This bar is the grip of a pool robot's swinging handle, and it also forms the inner halves of two float pods. Datum: the handle's pivot axis, x along it, z toward the grip, mm.

- Two arms meet the bar at x ±147. There each pod is a shield shape 120 deep (y) and from z 170 to 256.
- Each arm brings two M5 x 70 screws along x at y ±49, z 217, with heads bearing at x ±168. Round each screw the arm has a socket at the seam, 8.5 wide and 3 deep, for a spigot on the bar.
- The arms pivot at about x ±170.
- A foam float in each pod reaches inward to x ±102.
- Load: 200 N pulled by one wet hand at the middle.
- All hollows must flood and drain, or the robot's trim changes.
- Sun and chlorine; 10,000 a year.

With 100 N at each pivot, the moment at mid-grip is 100 N x 170 mm = 17 N m. A hollow section 30 mm wide and 28 mm high with 2.4 mm walls carries it at about 11 MPa, well within what ASA bears. ASA also stands the sun.

The bar is one piece; its mould's two halves part along its length. A slide from each end hollows its pod and half of the grip. The grip therefore widens steadily from the middle outward, so the slides can pull. They leave a 2 mm web between them at the centre.

The M5 nuts sit in slots 8.1 mm wide, open at the pods' inner ends. The slots keep the nuts from turning and seat them at x ±108, so no spanner is needed there. The slots' housings inside the pods are up to 30 mm long, and without draft the slides would drag on them. Their outer walls therefore have at least 0.5° of draft, which makes them up to 0.3 mm thicker at the pod's inner end. The slots themselves stay parallel, to fit the nuts.

Notches at the seam, on both shoulders of each pod, let air out as the robot sinks. A 0.8 mm groove along the seam makes a shadow line. Five ridges under the grip give wet fingers a hold.

CAD program (CadQuery, mm):

```python
"""Handle bar."""

import cadquery as cq
from math import copysign, radians, sin, tan

WALL, THIN, RIB = 2.4, 2.0, 1.6
DRAFT = 0.7
RIGHT = (1, 0, 0)
LEFT = (-1, 0, 0)
POD_SEAM_X, POD_END_X, POD_Y, POD_TOP, POD_BOTTOM, POD_KNEE_Z = 147, 78, 60, 256, 170, 194
POD_UNDERSIDE, POD_EDGE_R = ((193, 7), (110, 191, 25), (170, 158)), 5
POD_ROWS = ((0, 14, 6), (6, 7.5, 2.8), (14, 3.5, 1.3), (24, 1.5, 0.8), (35, 0.7, 0.55), (46, 0.45, 0.4), (57, 0.25, 0.25), (68, 0.05, 0.05), (79, -0.15, -0.15))  # along, narrower, lower
GRIP_BOTTOM, GRIP_ROWS = 195.5, ((0, 15, 223.5), (22, 15.4, 223.9), (44, 16.2, 224.6), (62, 18.2, 226), (76, 22.4, 228.6), (86, 28, 232))
RIDGES, RIDGE_PITCH, RIDGE_R, RIDGE_H, RIDGE_L = 5, 17, 4.5, 1.8, 22
POD_VENT_Y, POD_VENT, POD_GROOVE = 42, (2, 10), 0.8
BOLT_Y = 49
BOLT_Z = 217
BOLT_D = 5
BOLT_NUT_X = 108
SLOT_H = 11.5
SLOT_R = 2.5
NUT_FLATS = 8


def slope(angle):
    return tan(radians(angle))


def span(x, y, z):
    """A box between the limits given along each axis."""
    (x0, x1), (y0, y1), (z0, z1) = sorted(x), sorted(y), sorted(z)
    return cq.Workplane("XY").box(x1 - x0, y1 - y0, z1 - z0, centered=False).translate((x0, y0, z0))


def peg(at, way, d, length, taper=DRAFT):
    """A round boss or hole that starts at diameter d and narrows by its draft."""
    return cq.Solid.makeCone(d / 2, d / 2 - length * slope(taper), length, cq.Vector(*at), cq.Vector(*way))


def polygon(plane, points, offset=0):
    """An outline through (a, b), or (a, b, radius) where the corner is rounded."""
    spots = [cq.Vector(*p[:2]) for p in points]
    outline = cq.Workplane(plane).workplane(offset=offset)
    for k, (spot, point) in enumerate(zip(spots, points)):
        before, after = (spots[k - 1] - spot).normalized(), (spots[(k + 1) % len(spots)] - spot).normalized()
        half, radius = before.getAngle(after) / 2, point[2] if len(point) > 2 else 0
        start, end = spot + before * (radius / tan(half)), spot + after * (radius / tan(half))
        outline = outline.lineTo(start.x, start.y) if k else outline.moveTo(start.x, start.y)
        if radius:
            middle = spot + (before + after).normalized() * (radius / sin(half) - radius)
            outline = outline.threePointArc((middle.x, middle.y), (end.x, end.y))
    return outline.close()


def shrunk(points, by):
    """The outline's points with every side moved inward and the round corners kept concentric."""
    spots = [cq.Vector(*p[:2]) for p in points]
    turn = copysign(1, sum(spots[k - 1].cross(spots[k]).z for k in range(len(spots))))
    moved = []
    for k, (spot, point) in enumerate(zip(spots, points)):
        come, go = (spot - spots[k - 1]).normalized(), (spots[(k + 1) % len(spots)] - spot).normalized()
        bend = turn * come.cross(go).z  # negative at an inner corner
        corner = spot + (go - come) * (by / bend)
        moved.append((corner.x, corner.y, *(r - copysign(1, bend) * by for r in point[2:])))
    return moved


def raised(points, plane, length, taper=DRAFT):
    """An outline extruded from a plane, forward or back, narrowing by its draft."""
    base = polygon(plane, points)
    if not taper:
        return base.extrude(length)
    far = polygon(plane, shrunk(points, abs(length) * slope(taper)), length)
    return cq.Workplane(obj=cq.Solid.makeLoft([base.val(), far.val()], True))


def oblong(at, size):
    (a, b), (w, h) = at, size
    return [(a - w / 2, b - h / 2), (a + w / 2, b - h / 2), (a + w / 2, b + h / 2), (a - w / 2, b + h / 2)]


def station(x):
    """The plane across the pivot axis at x; its own axes are y and z."""
    return cq.Plane.named("YZ", (x, 0, 0))


def mirrored(points):
    """A half outline with its image across the second axis."""
    return [*points, *((-a, *rest) for a, *rest in reversed(points) if a)]


def pod_section(plane, inset, narrower, lower):
    """The shield-shaped section of a float pod, drawn in toward its ends."""
    wide, high = 1 - narrower / POD_Y, 1 - lower / (POD_TOP - BOLT_Z)
    top, bottom, side = POD_TOP - lower - inset, POD_BOTTOM + inset - 2 + lower / 20, POD_Y * wide - inset
    knee = (side, POD_KNEE_Z + inset / 2 + lower / 4, 38 * high - inset)
    return polygon(plane, mirrored([(0, bottom - 1), (17 * wide - inset / 3, bottom), knee, (side, top - 1, 24 - lower / 6 - inset), (0, top)]))


def bar_form(inset):
    """Half of the handle bar: grip and the inner cup of one pod."""
    (low, corner), knee, tail = POD_UNDERSIDE
    end = POD_END_X + inset
    outline = [(end, POD_TOP + 10), (end, low + inset, corner - inset), (knee[0] - inset / 3, knee[1] + inset, knee[2] + inset), (tail[0], tail[1] + 1.15 * inset), (tail[0], POD_TOP + 10)]
    sections = [pod_section(station(POD_END_X - 2 + along + inset * narrower / 2 / POD_ROWS[0][1]), inset, narrower, lower).val() for along, narrower, lower in POD_ROWS]
    across = cq.Plane.named("XZ")
    pod = cq.Workplane(obj=cq.Solid.makeLoft(sections)).intersect(
        raised(outline, across, POD_Y + 10).union(raised(outline, across, -POD_Y - 10))
    )

    # the pod's skin runs on past the seam, the faces of the underside and end stop short
    reach = POD_SEAM_X + 7.5
    skin = pod.faces().filter(lambda f: f.BoundingBox().xmax > reach).edges().vals()
    under = pod.faces().filter(lambda f: f.BoundingBox().xmax <= reach).edges().vals()
    pod = pod.newObject([e for e in under if any(e.isSame(s) for s in skin)]).fillet(POD_EDGE_R - inset)

    grip = []
    for x, half, top in GRIP_ROWS:
        bottom = GRIP_BOTTOM - x * slope(1) + inset
        grip.append(polygon(station(x), mirrored([(0, bottom), (half - inset, bottom + 0.4, 3 - inset), (half - inset, top - inset - 0.3, 11 - inset), (0, top - inset)])).val())
    return (
        cq.Workplane(obj=cq.Solid.makeLoft(grip))
        .union(pod)
        .cut(span((POD_SEAM_X + inset, POD_SEAM_X + 20), (-POD_Y - 10, POD_Y + 10), (POD_BOTTOM - 10, POD_TOP + 10)))
    )


def bolt_slot(side, grow, seat, end, root, taper):
    """The slot that leads to a through screw's head or nut: parallel walls, root apart, round the screw, and a wider mouth with round corners."""
    way, step = (1 if end > seat else -1), BOLT_Y + 4.7 - grow
    half = [(BOLT_Y - root / 2 - 1.2 - grow, root / 2 + grow, 2 + grow), (step + 1, root / 2 + 0.1 + grow)]
    trap = [(side * y, BOLT_Z + up * z, *rest) for up in (-1, 1) for y, z, *rest in half[::-up]]
    half = [(seat - way * (0.6 + grow), SLOT_H / 2 + grow, SLOT_R + grow), (end, SLOT_H / 2 + 0.6 + grow)]
    mouth = [(x, BOLT_Z + up * z, *rest) for up in (-1, 1) for x, z, *rest in half[::-up]]
    slot = raised(trap, station(seat - way * grow), end - seat, taper)
    wider = raised(mouth, cq.Plane.named("XZ", (0, side * step, 0)), -side * 12, -2)
    if taper:  # the step between slot and mouth leans by the same draft
        wider = wider.rotate((seat, side * step, BOLT_Z), (seat, side * step, BOLT_Z + 1), side * way * taper)
    return slot.union(wider)


def nut_slot(side, grow=0):
    return bolt_slot(side, grow, BOLT_NUT_X, POD_END_X - 8, NUT_FLATS + 0.1, -0.5 if grow else 0)  # the housing has draft for the end slide, the slot is parallel for the nut


def bolt_way(side, x0, x1):
    return peg((x0, side * BOLT_Y, BOLT_Z), RIGHT if x1 > x0 else LEFT, BOLT_D + 0.4, abs(x1 - x0), -0.5)


def pod_vents():
    """Notches in the seam on both shoulders of a pod: its air leaves here, and water rises through the arm."""
    return [raised(oblong((side * POD_VENT_Y, POD_TOP), (POD_VENT[1], 20)), station(POD_SEAM_X - POD_VENT[0]), POD_VENT[0] + 1, 0) for side in (-1, 1)]


def pod_groove():
    """The shadow line at the pod's seam."""
    seam = station(POD_SEAM_X - POD_GROOVE)
    outside = raised(oblong((0, POD_TOP), (3 * POD_Y, 2 * (POD_TOP - POD_BOTTOM - 8))), seam, 2, 0)
    return outside.cut(pod_section(seam, POD_GROOVE, 0, 0).extrude(2))


def finger_ridge():
    """The underside of a spindle that lies across the grip."""
    tip = (RIDGE_R - RIDGE_H - 0.3, RIDGE_L / 2)
    return (
        cq.Workplane("XY")
        .moveTo(0, -tip[1])
        .lineTo(tip[0], -tip[1])
        .threePointArc((RIDGE_R, 0), tip)
        .lineTo(0, tip[1])
        .close()
        .revolve(360, (0, 0, 0), (0, 1, 0))
        .cut(span((-2 * RIDGE_R, 2 * RIDGE_R), (-RIDGE_L, RIDGE_L), (RIDGE_H - RIDGE_R + 1.2, 2 * RIDGE_R)))
    )


ridge = finger_ridge()

housings = nut_slot(-1, THIN).union(nut_slot(1, THIN))
for side in (-1, 1):
    housings = housings.union(raised(oblong((side * (BOLT_Y + 8), BOLT_Z), (8, RIB)), station(POD_SEAM_X - 1), BOLT_NUT_X - POD_SEAM_X + 2, -0.6))
housings = housings.intersect(bar_form(WALL / 2))

bar = bar_form(0)
bar = bar.cut(bar_form(WALL).cut(span((-1, THIN / 2), (-POD_Y, POD_Y), (POD_BOTTOM, POD_TOP))))  # a web is left in the middle
bar = bar.union(housings)
for side in (-1, 1):
    bar = (
        bar.union(peg((POD_SEAM_X, side * BOLT_Y, BOLT_Z), LEFT, 2 * BOLT_D, POD_SEAM_X - BOLT_NUT_X - 1, -0.6))
        .union(peg((POD_SEAM_X, side * BOLT_Y, BOLT_Z), RIGHT, 8.2, 2.5, 2))
        .cut(nut_slot(side))
        .cut(bolt_way(side, BOLT_NUT_X - 1, POD_SEAM_X + 4))
    )
for notch in [*pod_vents(), pod_groove()]:
    bar = bar.cut(notch)
bar = bar.mirror("YZ", union=True)
for x in ((k - RIDGES // 2) * RIDGE_PITCH for k in range(RIDGES)):
    bar = bar.union(ridge.translate((x, 0, GRIP_BOTTOM - abs(x) * slope(1) + RIDGE_R - RIDGE_H)))

result = bar
```
